The upper half of a stage light turns on a vertical joint in its base. This part carries that joint above the base tray, also when the light hangs upside down. Datum: pan axis and the tray's upper face; x sideways, y rearward, z up, in mm.

- Bearing housing, 62 across, seated at z 36.5: four M4 threads on radius 27.25, at 45 degrees to x; 36 open in the middle.
- Below it turns a belt wheel, 54 across its belt, with its rim at z 17 to 26. Its hub, 29 across, rises to z 34.5, and a lug that reaches 24 from the axis rises to z 31.3.
- A size 17 stepper (M3 at 31, pilot 22) stands at z 36.5, y -59.6, shaft down, with 1 mm of belt adjustment each way.
- Its sensor hangs from two posts with 4.2 shanks at x -24, y -59.6 ± 7.
- Screws come up through the tray at x ±49: M4 at y -50 and 30, M5 at y -37.5 and 17.5. The M5 take the hanging load, 677 N along the axis.
- Circuit boards lie beyond x ±46, 8.5 up.
- 2,000 a year.

The joint needs a table with room for a wheel under it and feet over the tray screws. A hat of 2 mm mild steel gives both from one laser-cut, bent blank. The webs stand 82 mm apart between centres, clear of the belt and inside the boards; the feet run out to x ±57.5.

Under 677 N the top bends between the webs. From the housing screws inward the moment is 338 x 21.7 = 7,300 N mm. Across the openings for housing and motor (100 - 36 - 13) x 2² / 6 = 34 mm³ is left to take it, so 215 MPa even without help from the housing, against a yield of 235.

The top runs on past the hat's end as a tongue for the motor, with slots for the belt's tension. It widens to 62 mm to take the sensor posts. The feet have holes for clinched nuts, so the tray screws need no spanner. These holes lie about 2 mm from the bend and are drilled after bending, which would otherwise pull them oval. Powder coat protects the part.

The part in CadQuery (millimetres):

```python
"""Pan bridge. Here z = 0 lies 11.5 mm below the tray's upper face."""

import cadquery as cq

SHEET = 1.5
PLATE = 2
CLEAR = {3: 3.4, 4: 4.5, 5: 5.5, 6: 6.6}
CLINCH = {3: (4.2, 6.3, 1.5), 4: (5.4, 7.9, 2), 5: (6.4, 8.7, 2)}  # self-clinching nuts: hole, body, height
STANDOFF_D = 4.2
FLOOR = 10
MOTOR_HOLES = 31
PILOT = 22
SENSOR_EARS = [(12, y) for y in (-7, 7)]
ENCODER_R = 12
BRIDGE_TOP, BRIDGE_HALF, BRIDGE_FOOT, BRIDGE_Y, BRIDGE_LENGTH = 48, 41, 57.5, -10, 100
BRIDGE_SCREWS = (98, 80)
BRACKET_SCREWS = (98, 55)  # through the floor into the bridge, so that the floor bears none of the hanging load
PAN_CENTRES = 59.6
PAN_LIP_D = 36
PAN_BOLT_R = 27.25

inner, outer = BRIDGE_HALF - PLATE / 2, BRIDGE_HALF + PLATE / 2
top, foot = BRIDGE_TOP, FLOOR + SHEET

# Folded sheet, bent at an inner radius of its thickness
bridge = (
    cq.Workplane("XZ", origin=(0, BRIDGE_Y, 0))
    .polyline([
        (-BRIDGE_FOOT, foot),
        (-inner, foot),
        (-inner, top - PLATE),
        (inner, top - PLATE),
        (inner, foot),
        (BRIDGE_FOOT, foot),
        (BRIDGE_FOOT, foot + PLATE),
        (outer, foot + PLATE),
        (outer, top),
        (-outer, top),
        (-outer, foot + PLATE),
        (-BRIDGE_FOOT, foot + PLATE),
    ])
    .close()
    .extrude(BRIDGE_LENGTH / 2, both=True)
)
bridge = (
    bridge.edges("|Y exc (<Z or >Z)")
    .filter(lambda e: abs(e.Center().x) < BRIDGE_FOOT - 1)
    .fillet(PLATE)
)
bridge = (
    bridge.edges("|Y and (<Z or >Z)")
    .filter(lambda e: abs(e.Center().x) < BRIDGE_FOOT - 1)
    .fillet(2 * PLATE)
)

# Motor plate
for width, depth, radius in ((50, 45, 4), (62, 27, 2)):
    bridge = bridge.union(
        cq.Workplane("XY", origin=(0, -PAN_CENTRES, BRIDGE_TOP - PLATE))
        .rect(width, depth)
        .extrude(PLATE)
        .edges("|Z")
        .fillet(radius)
    )

# Slots on a NEMA face; the motor slides in them to tighten its belt.
bridge = (
    bridge.faces(">Z").workplane(origin=(0, -PAN_CENTRES, 0))
    .slot2D(PILOT + 1 + 2, PILOT + 1, 90)
    .cutBlind(-PLATE)
)
bridge = (
    bridge.faces(">Z").workplane(origin=(0, -PAN_CENTRES, 0))
    .rarray(MOTOR_HOLES, MOTOR_HOLES, 2, 2)
    .slot2D(CLEAR[3] + 2, CLEAR[3], 90)
    .cutBlind(-PLATE)
)

# Pan housing
bridge = bridge.faces(">Z").workplane(origin=(0, 0, 0)).hole(PAN_LIP_D, PLATE)
bridge = (
    bridge.faces(">Z").workplane(origin=(0, 0, 0))
    .polarArray(PAN_BOLT_R, 45, 360, 4)
    .hole(CLEAR[4], PLATE)
)

# Clinch nuts in the feet
for spacing, size in ((BRIDGE_SCREWS, 4), (BRACKET_SCREWS, 5)):
    bridge = (
        bridge.faces("<Z").workplane(origin=(0, BRIDGE_Y, 0))
        .rarray(*spacing, 2, 2)
        .hole(CLINCH[size][0], PLATE)
    )

# Sensor standoffs
bridge = (
    bridge.faces(">Z").workplane(origin=(0, -PAN_CENTRES, 0))
    .pushPoints([(-ENCODER_R - x, y) for x, y in SENSOR_EARS])
    .hole(STANDOFF_D, PLATE)
)

result = bridge
```
